Design a hand knob that clamps and frees the depth stop on a rotary evaporator's column, 3,000 a year, turned with fingers that may be wet with water, ethanol or acetone. It drives a standard M6 x 25 hexagon bolt, whose head is 10 mm across flats and 4 mm high, through a flat block into a thread that lies 8.5 to 16 mm behind the block's front face, with free space beyond. It must pass on 0.8 Nm, at which the bolt pulls with 0.8 / (0.2 x 0.006) = 667 N; at the lowest setting a leg of the stand lies 37 mm below the knob's axis, and fingers must still fit between.

Pressed from a weighed charge of bakelite round the bolt's head, the knob needs no glue or second fixing. The hexagon carries the torque. Bakelite is a thermoset, so acetone does not soften it.

The head's underside lies 9 mm inside the knob, so 16 mm of bolt stands out. That just reaches the end of the thread, which is 7.5 mm long. In use the head presses those 9 mm of bakelite against the block: 667 N on the 58 mm² under the hexagon is 11 MPa, a light load in compression.

The wall beside the head sets this depth. The hexagon is 11.5 mm across its corners, and with the head sunk only 6 mm the waist would leave 0.9 mm of bakelite outside them at its underside. Bakelite is brittle and shrinks onto the steel as it cools, so it could crack there, and the torque would wedge the crack open. At 9 mm the knob is wider, which leaves 2.4 mm at the corners.

The knob is 26 mm across, so 24 mm stays free for fingers above the leg. At 0.8 Nm the fingers push with 0.8 / 0.026 = 31 N on each side, and seven hollows about 2 mm deep keep them from slipping.

It narrows to a 12 mm foot, which keeps the fingers off the block. Foot and hollows taper away from the widest line, so both mould halves release there.

The part in build123d (millimetres):

```python
"""Stop knob."""

from math import radians, tan
from build123d import *

DOWN = (0, 0, -1)
CUT = Mode.SUBTRACT


def spin(corners, mode=Mode.ADD, at=Location()):
    """Revolves (r, z) corners about Z."""
    with BuildSketch(Plane(at * Plane.XZ.location)) as section:
        Polygon(*corners, align=None)
    revolve(section.sketch, Axis.Z.located(at), mode=mode)


def post(at, along, d, length, draft=0, mode=Mode.ADD):
    """A round feature that narrows by its draft."""
    plane, end = Plane(origin=at, z_dir=along), d / 2 - length * tan(radians(draft))
    add(Solid.make_cone(d / 2, end, length, plane) if draft else Solid.make_cylinder(d / 2, length, plane), mode=mode)


def star_body(d):
    k = d / 42
    with BuildPart() as body:
        with BuildSketch(Plane.XZ):
            with BuildLine():
                Polyline((4 * k, 30.8 * k), (0, 30.8 * k), (0, 0), (8 * k + 1, 0), (8.3 * k + 1, 6 * k))
                ThreePointArc((8.3 * k + 1, 6 * k), (13 * k, 13 * k), (20.5 * k, 17.5 * k))
                Polyline((20.5 * k, 17.5 * k), (21 * k, 21 * k), (20.5 * k, 25 * k))
                ThreePointArc((20.5 * k, 25 * k), (12 * k, 29.2 * k), (4 * k, 30.8 * k))
            make_face()
        revolve(axis=Axis.Z)
        for place in PolarLocations(26.5 * k, 7):
            spin([(0, 0), (9.7 * k, 0), (9 * k, 21 * k), (9.5 * k, 33 * k), (0, 33 * k)], CUT, place)
    return body.part


STOP_KNOB_D = 26
STOP_BOLT_SUNK = 9  # puts the head above the waist, where the wall round its corners is thicker


def make_nut(bore, flats, height):
    with BuildPart() as nut:
        with BuildSketch():
            RegularPolygon(flats / 2, 6, major_radius=False)
            Circle(bore / 2, mode=CUT)
        extrude(amount=height)
    return nut.part


def make_stop_bolt():
    with BuildPart() as bolt:
        add(make_nut(6, 10, 4))
        post((0, 0, 4), DOWN, 6, 29)
    return bolt.part


with BuildPart() as knob:
    add(star_body(STOP_KNOB_D))
    add(Pos(0, 0, STOP_BOLT_SUNK) * make_stop_bolt(), mode=CUT)

result = knob.part
```
